A drone has four lift rotors, each held to its motor by a clamp plate. With 50 aircraft a year we need 200 plates.

Take the motor's axis as datum. The rotor's hub is carbon, 48 mm in diameter and 16 thick. It hangs under the motor on a 10 mm pilot, which reaches 3 mm beyond the hub. Four M4 screws on a 30 mm circle go through plate and hub into the motor; their heads are 7 mm wide.

Thrust pushes the hub against the motor, so the plate doesn't carry it. The motor's torque peaks at 10 N m, at up to 4,200 rpm, and friction at the hub should take it rather than the screws. Rotors are changed in the field. Rain and grit are normal.

Screw heads alone would dig into the carbon. The plate spreads their pull over the hub, so that friction can hold the torque.

With a friction of 0.2 at a radius of 15 mm, 10 N m needs 10 / (0.2 x 0.015) = 3,300 N in all, or 830 N a screw, an easy load for an M4. Over the plate's 1,370 mm² that is 2.4 MPa on the carbon.

A flat disc of 6061-T6, 3 mm thick, is enough. It is laser-cut, deburred and anodised against the weather. Its thickness brings it level with the pilot's end.

The disc is 44 across, 2 inside the hub's edge all round, and leaves 4.7 outside each screw hole. The bore is 10.3 and the holes are 4.5, so the plate drops on easily in the field. It is round and even, and so adds almost no unbalance.

The part in FreeCAD (millimetres):

```python
"""Rotor clamp."""

import math
import FreeCAD as App
import Part
from FreeCAD import Vector

CLEAR = {2.5: 2.9, 3: 3.4, 4: 4.5, 5: 5.5, 6: 6.6, 8: 8.5}
ROTOR_HUB = (48, 16)
ROTOR_PCD = 30
PILOT_D = 10
CLAMP_T = 3


def circle_of(pcd, count, start=0):
    return [(pcd / 2 * math.cos(a), pcd / 2 * math.sin(a)) for a in (math.radians(start + 360 * k / count) for k in range(count))]


ROTOR_BOLTS = circle_of(ROTOR_PCD, 4, 45)
hub = ROTOR_HUB
bolt = 4
bolts = ROTOR_BOLTS

part = Part.makeCylinder(hub[0] / 2 - 2, CLAMP_T)
holes = [Part.makeCylinder(PILOT_D / 2 + 0.15, CLAMP_T + 2, Vector(0, 0, -1))]
for x, y in bolts:
    holes.append(Part.makeCylinder(CLEAR[bolt] / 2, CLAMP_T + 2, Vector(x, y, -1)))

result = part.cut(holes)
Part.show(result)
```
